Design the seat for a welding wire feeder on a robot's arm. The feeder weighs 10 kg, has a base of up to 320 x 120 mm and may be live at welding voltage, so the seat stands on four insulators, 25 mm across and 20 mm high.

Taking the insulators' tops as z 0, their M6 threads are at x -30 and 135, y -20 and 42. The feeder's middle comes at about x 122, y 23, and it reaches back over the arm's motors. Feeders differ; their own holes are drilled when one is fitted.

An earthed bracket lies 20 mm below. Its sheet ends at x 168 and at y 94. Nothing of the seat may touch it. The arm moves fast, in spatter and dust. The yearly need is 1,000.

The feeder is longer than the insulators' pattern, so the seat must overhang at the rear. I use 3 mm S355, laser-cut and bent, with a flat of 364 x 138 mm from x -60 to 304.

The overhang past the rear insulators is 169 mm. If the whole 100 N sat on its end, the moment would be 16,900 N mm. The bare sheet, less two 6.6 mm holes, has 125 × 3² / 6 = 187 mm³, so the stress is 90 MPa. It would sag about 2.5 mm if the rear insulators held it level, and 4.9 mm if it tipped over them, so a lip along each long side stiffens it. Both lips turn up, with chamfered ends.

They turn up for the sake of insulation. Turned down, the lip on the +y side would hang 18 mm, just outside the bracket's edge, and end 2 mm above its surface. In spatter and dust that gap can't be relied on to stay clean, and a bridge across it would send welding current through the arm's earth. With both lips up there are 20 mm between the two sheets; a base 120 mm wide still fits between the lips. Only the four mounting holes are cut; the rest is left plain for the feeder's own. The heads of the four M6 button screws stand 3.3 mm above the seat, under a large feeder's base, so I put such a feeder on 5 mm spacers at its own screws, which clear the heads by 1.7 mm.

CAD program (CadQuery, mm):

```python
"""Feeder plate. The insulated seat of a wire feeder."""

import cadquery as cq

CLEAR = {3: 3.4, 4: 4.5, 5: 5.5, 6: 6.6, 8: 9, 10: 11, 12: 13.5, 20: 22}
BRACKET_T = 3
FEEDER_X = (-60, 304)
FEEDER_Y = (-46, 92)
FEEDER_MOUNTS = ((-30, -20), (135, -20), (-30, 42), (135, 42))

t, (x0, x1), (y0, y1) = BRACKET_T, FEEDER_X, FEEDER_Y
top = 2 * t + 15

# both lips turn up, away from the earthed bracket
channel = (
    cq.Workplane("YZ", origin=(x0, 0, 0))
    .moveTo(y0, 0)
    .lineTo(y1, 0)
    .tangentArcPoint((y1 + 2 * t, 2 * t), relative=False)
    .lineTo(y1 + 2 * t, top)
    .lineTo(y1 + t, top)
    .lineTo(y1 + t, 2 * t)
    .tangentArcPoint((y1, t), relative=False)
    .lineTo(y0, t)
    .tangentArcPoint((y0 - t, 2 * t), relative=False)
    .lineTo(y0 - t, top)
    .lineTo(y0 - 2 * t, top)
    .lineTo(y0 - 2 * t, 2 * t)
    .tangentArcPoint((y0, 0), relative=False)
    .close()
    .extrude(x1 - x0)
)

# front outline: the lips taper above the bends and have rounded corners
front = (
    cq.Workplane("XZ")
    .polyline([(x0, 0), (x1, 0), (x1, 2 * t), (x1 - 8, top), (x0 + 8, top), (x0, 2 * t)])
    .close()
    .extrude(120, both=True)
    .edges("|Y")
    .edges(">Z")
    .fillet(6)
)

mounts = cq.Workplane("XY").pushPoints(FEEDER_MOUNTS).circle(CLEAR[6] / 2).extrude(12, both=True)

result = channel.intersect(front).cut(mounts)
```
